Design the plug that closes the rear of a helicopter drone's tail boom, holds the tail gearbox and carries the input shaft's two bearings.

Datum: the boom's end face, aft positive.
- Boom: 1 mm aluminium sheet, 98.0 mm inside at the face, widening forward by 0.06 mm per millimetre.
- Gearbox: flat flange with a 44 mm centring bore, and four M5 screws at 38 mm to each side, 16 mm up and down.
- Shaft: 12 mm, in two bearings 28 mm across and 8 mm wide. They may lie anywhere between −40, where the drive tube ends, and +12, where the pinion begins.
- Pinion: its teeth push sideways with 400 N at +25.
- Leads: two of 4 mm pass 38 mm above the shaft.

The shaft turns at 6,000 rpm. We build 30 a year, and weight at the tail hurts.

The pinion overhangs, so the bearings go as far apart as the room allows: at the two ends, 44 mm between centres. The rear one then carries 400 × 61 / 44 = 555 N. Side by side it would carry more than twice that.

Everything centres on the shaft, so the piece is turned from 6061-T6:
- A disc 12 mm thick fills the boom's end, with 0.1 mm all round for adhesive. It is tapped through for the four M5 screws and has a 10 mm hole for the leads.
- A spigot of 43.97 mm, 12 mm long, centres the gearbox and holds the rear bearing inside it.
- A tube of 36 mm reaches forward to the front bearing, with 4 mm of wall round it. A full-width block there would only add mass.

Both seats are 27.98 mm, a light press fit. The bore between them is 22 mm, so each bearing goes in from its own end against a step.

CAD program (FreeCAD, mm):

```python
"""Boom end. It closes the boom and carries the tail pinion's two bearings.
The shaft lies on the y axis, aft positive, with z up; the boom's end face, the brief's datum, is at y = 1790."""

import FreeCAD as App
import Part
from FreeCAD import Vector

BOOM_Y = (680, 1790)
BOOM_D = (166, 100)
BOOM_T = 1
BOOM_CABLE = (0, 38)
TAIL_BOLTS = [(x, z) for x in (-38, 38) for z in (-16, 16)]
BEARING_FIT = 0.02
Y = Vector(0, 1, 0)


def turn(corners, lead=0.5):
    """A body turned about the y axis from corners (diameter, level, chamfered); each chamfered corner gets a lead-in chamfer."""
    rim = [Vector(d / 2, y, 0) for d, y, _ in corners]
    section = []
    for i, b in enumerate(rim):
        if corners[i][2]:
            a, c = rim[i - 1], rim[(i + 1) % len(rim)]
            section += [b + (a - b).normalize() * lead, b + (c - b).normalize() * lead]
        else:
            section.append(b)
    face = Part.Face(Part.makePolygon(section + section[:1]))
    return face.revolve(Vector(0, 0, 0), Y, 360)


def drill(centres, d, start, end):
    """Holes from start to end."""
    return [Part.makeCylinder(d / 2, end - start, Vector(x, start, z), Y) for x, z in centres]


def boom_d(y):
    return BOOM_D[0] + (BOOM_D[1] - BOOM_D[0]) * (y - BOOM_Y[0]) / (BOOM_Y[1] - BOOM_Y[0])


end = BOOM_Y[1]
inset = BOOM_T + 0.1
bearing_d = 28 - BEARING_FIT

part = turn([
    # outside
    (36, end - 40, True),
    (36, end - 12, False),
    (boom_d(end - 12) - 2 * inset, end - 12, True),
    (boom_d(end) - 2 * inset, end, True),
    (43.97, end, False),
    (43.97, end + 12, True),
    # inside
    (bearing_d, end + 12, True),
    (bearing_d, end + 4, False),
    (22, end + 4, True),
    (22, end - 32, True),
    (bearing_d, end - 32, False),
    (bearing_d, end - 40, True),
])
holes = drill(TAIL_BOLTS, 5, end - 12, end) + drill([BOOM_CABLE], 10, end - 12, end)

result = part.cut(holes)
Part.show(result)
```
